A toy's tail has two hinged sections. This is the lower half of the first one, which the drive wags 10 degrees each way. 100,000 a year.

Datum: the first hinge's axis, at the height where the upper half meets this one; y rearward, z up along the axis. The body's lower peg is 5.6 mm thick, from z = -24 to -27.8, below a 7.1 mm shoulder. The next section hinges 30 mm behind; its ear spans z = -15.3 to -19.7, has a 6.1 mm bore, blind at z = -18.4, and hangs loose.

A push rod's pin, 2.8 mm thick, comes down to z = -11 at x = -17. It moves 3 mm either way along y from 13.2 and pushes with up to 7 N. The upper half brings one 2.6 x 10 mm tapping screw at (0, 17), which reaches down to z = -8.2, and two dowels of 2.4 mm at (21, 13) and (-6, 27).

Children lift the toy by its tail: 67 N at the end puts about 200 N on the first hinge and 260 N on the second.

The pin travels straight while the tail swings, so it needs room to slide sideways. Two ribs, 3.2 mm apart, stand across its path at y = 13. The pin's distance along them runs from 15.0 to 19.6 mm; the ribs cover 11.5 to 22.5. Their tops are at z = -5, so 6 mm of the pin is engaged.

The shell is moulded in ABS, 1.6 mm thick, and parts at the joint with the upper half. Both hinges stand along the mould's pull, so neither needs a slide.

On the body's peg rides an ear 11 mm across, from z = -24.2 to -28, with a bore of 5.95 mm that opens downward. For the next section I add a 5.6 mm peg on an 8 mm shoulder. It is cored to 2.2 mm so that it does not sink, and a rib ties it to the shell, because 260 N would otherwise bend the thin floor.

A post takes the screw, and two sockets take the dowels, which stop the halves from shearing.

The part in CadQuery (millimetres):

```python
"""Tail root lower."""

import math
import cadquery as cq

WALL = 1.6
PIN_DRAFT = 0.01  # on bosses and ribs and in wells
GAP = 0.15  # between pieces that only meet
PLAY = 0.3  # on the diameter of a moulded pivot
PILOT = 2
POST_D = 5.4
TAIL_LINK = 30  # from the tail's first hinge to its second
TAIL_PEG = 5.6
EAR_D = 11
PEG_CORE = 2.2
ROOT_SHOULDER = 8
ROOT_RIB = [(18, 22), (18, 10), (33, 9.5), (33, 22)]
ROOT_EAR_Z = (24.2, 28)
ROOT_PEG_Z = (13.5, 18)
TIP_EAR_Z = (15.3, 19.7)
ROD_PIN = 2.8
TAIL_SLOT_Y = 13
TAIL_ROOT = [(-2, 36.2, 13, 30, 21.5, 28.8), (9, 35.5, 12.5, 29.3, 20.8, 27.2), (17, 30.5, 10.5, 24.5, 17.2, 22.6), (23, 23.5, 8, 18.5, 12.5, 17.6),
             (30, 22, 7, 17, 11.5, 15.6), (37, 19.5, 6, 15, 10, 13.8)]
ROOT_END, ROOT_SCREW, ROOT_PINS, ROOT_RIBS, ROOT_RIB_T = 35, (0, 17, 0), [(21, 13), (-6, 27)], (-22.5, -11.5, -5), 2
END_DRAFT = 0.06
HANDS = (1, -1)  # rear and front


def inset(points, by):
    """Counterclockwise corners with each edge moved inward by its own size."""
    moved = []
    for k, point in enumerate(points):
        a, b = (point - points[k - 1]).normalized(), (points[(k + 1) % len(points)] - point).normalized()
        moved.append(point + (b * by[k - 1] - a * by[k]) * (1 / a.cross(b).z))
    return moved


def rib(at, long, wide, tip, root):
    """A rectangle at its tip, which widens toward its root."""
    wider = 2 * abs(root - tip) * PIN_DRAFT
    return (
        cq.Workplane("XY", origin=(at[0], at[1], tip))
        .rect(long, wide)
        .workplane(offset=root - tip)
        .rect(long + wider, wide + wider)
        .loft(ruled=True)
    )


def turned(steps, at=(0, 0)):
    """A round solid through steps (height, diameter), standing at a place."""
    points = [(0, steps[0][0]), *((d / 2, high) for high, d in steps), (0, steps[-1][0])]
    return cq.Workplane("XZ").polyline(points).close().revolve(360, (0, 0), (0, 1)).translate((at[0], at[1], 0))


def peg(d, tip, root, at=(0, 0), draft=PIN_DRAFT):
    """A boss or core pin, d across at its tip and wider toward its root."""
    return turned([(tip, d), (root, d + 2 * draft * abs(root - tip))], at)


def post(at, joint, root, bore):
    """A post cored down to the wall, its hole narrowing with the core pin's draft."""
    return peg(POST_D, joint, root, at).cut(peg(bore, joint, root, at, -PIN_DRAFT))


def evenly(rows, count):
    """Rows at even steps, on curves that pass through the given ones and never overshoot them."""
    steps = [math.hypot(b[0] - a[0], max(abs(q - p) for p, q in zip(a[1:], b[1:]))) for a, b in zip(rows, rows[1:])]
    rates = [[(q - p) / h for p, q in zip(a, b)] for a, b, h in zip(rows, rows[1:], steps)]
    slopes = [rates[0], *([2 * p * q / (p + q) if p * q > 0 else 0 for p, q in zip(a, b)] for a, b in zip(rates, rates[1:])), rates[-1]]
    out = []
    for i in range(count):
        s, k = i * sum(steps) / (count - 1), 0
        while k < len(steps) - 1 and s > steps[k]:
            s, k = s - steps[k], k + 1
        t, h = s / steps[k], steps[k]
        out.append([(1 + 2 * t) * (1 - t) ** 2 * a + t * (1 - t) ** 2 * h * p + t * t * (3 - 2 * t) * b + t * t * (t - 1) * h * q
                    for a, b, p, q in zip(rows[k], rows[k + 1], slopes[k], slopes[k + 1])])
    return out


def skin(rows, by=0):
    """A smooth lower half body along y through rows (y, half width, side, bevel x, bevel height, crown), moved inward by a size. It reaches past its parting."""
    lean, past, soft = 0.035, 3, (0.42, 0.16, 0.6, 0.16, 0.42)
    sections = []
    for y, wide, side, bevel_x, bevel, crown in rows:
        half = [(wide + lean * past, -past), (wide - lean * side, side), (bevel_x, bevel)]
        sections.append([cq.Vector(a, b, 0) for a, b in half + [(0, crown)] + [(-a, b) for a, b in half[::-1]]])
    wires = []
    for k, section in enumerate(sections):
        before, after = max(k - 1, 0), min(k + 1, len(rows) - 1)
        walls = []
        for i in range(6):
            way = (section[i + 1] - section[i]).normalized()
            drift = (sections[after][i] + sections[after][i + 1] - sections[before][i] - sections[before][i + 1]) * 0.5
            walls.append(by * math.hypot(1, way.cross(drift).z / (rows[after][0] - rows[before][0])))
        p = [cq.Vector(c.x, rows[k][0], -c.y) for c in inset(section, walls + [-by])]
        edges, last = [], p[0]
        for i, share in enumerate(soft, 1):
            start, end = p[i] + (p[i - 1] - p[i]) * share, p[i] + (p[i + 1] - p[i]) * share
            edges += [cq.Edge.makeLine(last, start), cq.Edge.makeBezier([start, p[i], end])]
            last = end
        edges += [cq.Edge.makeLine(last, p[6]), cq.Edge.makeLine(p[6], p[0])]
        wires.append(cq.Wire.assembleEdges(edges))
    return cq.Workplane(obj=cq.Solid.makeLoft(wires))


def tail_peg(root, ear, tip, y, shoulder):
    """The cored pin of a tail hinge, with the shoulder that the next section's ear rides on."""
    steps = [(root, shoulder + 0.1), (ear - GAP, shoulder), (ear - GAP, TAIL_PEG + 0.1), (tip - 0.3, TAIL_PEG), (tip, TAIL_PEG - 0.6)]
    return turned([(-high, d) for high, d in steps], (0, y)).cut(peg(PEG_CORE, -(ear - 0.6), -(tip + 1), (0, y)))


rows = evenly(TAIL_ROOT, 15)

# the shell, between its parting and its drafted ends
depth = 40
span = (
    cq.Workplane("YZ")
    .polyline([(0, 0), (ROOT_END, 0), (ROOT_END - END_DRAFT * depth, -depth), (END_DRAFT * depth, -depth)])
    .close()
    .extrude(50, both=True)
)
shell = skin(rows).intersect(span).cut(skin(rows, WALL))

# ties the tail peg to the shell
peg_rib = (
    cq.Workplane("YZ")
    .polyline([(y, -z) for y, z in ROOT_RIB])
    .close()
    .extrude(2, both=True)
    .intersect(rib((0, 50), WALL, 100, -8, -32))
)

# bosses and ribs, trimmed where they would break out of the body
features = post(ROOT_SCREW[:2], ROOT_SCREW[2], -28, PILOT + 0.1).union(peg_rib)
x0, x1, top = ROOT_RIBS
for hand in HANDS:  # the push rod's pin works between them
    at = ((x0 + x1) / 2, TAIL_SLOT_Y + hand * (ROD_PIN + 0.4 + ROOT_RIB_T) / 2)
    features = features.union(rib(at, x1 - x0, ROOT_RIB_T, top, -28))
for at in ROOT_PINS:
    features = features.union(post(at, 0, -28, PILOT + 0.6))
features = features.intersect(skin(rows, WALL / 2))

inner, outer = ROOT_EAR_Z
ear = turned([(-inner, EAR_D), (-(outer - 0.6), EAR_D - 0.3), (-outer, EAR_D - 1.4)])  # the ear on the rump's peg

result = (
    shell.union(features)
    .union(ear)
    .cut(peg(TAIL_PEG + PLAY + 0.05, -(inner - 1), -35))
    .union(tail_peg(ROOT_PEG_Z[0], TIP_EAR_Z[0], ROOT_PEG_Z[1], TAIL_LINK, ROOT_SHOULDER))
)
```
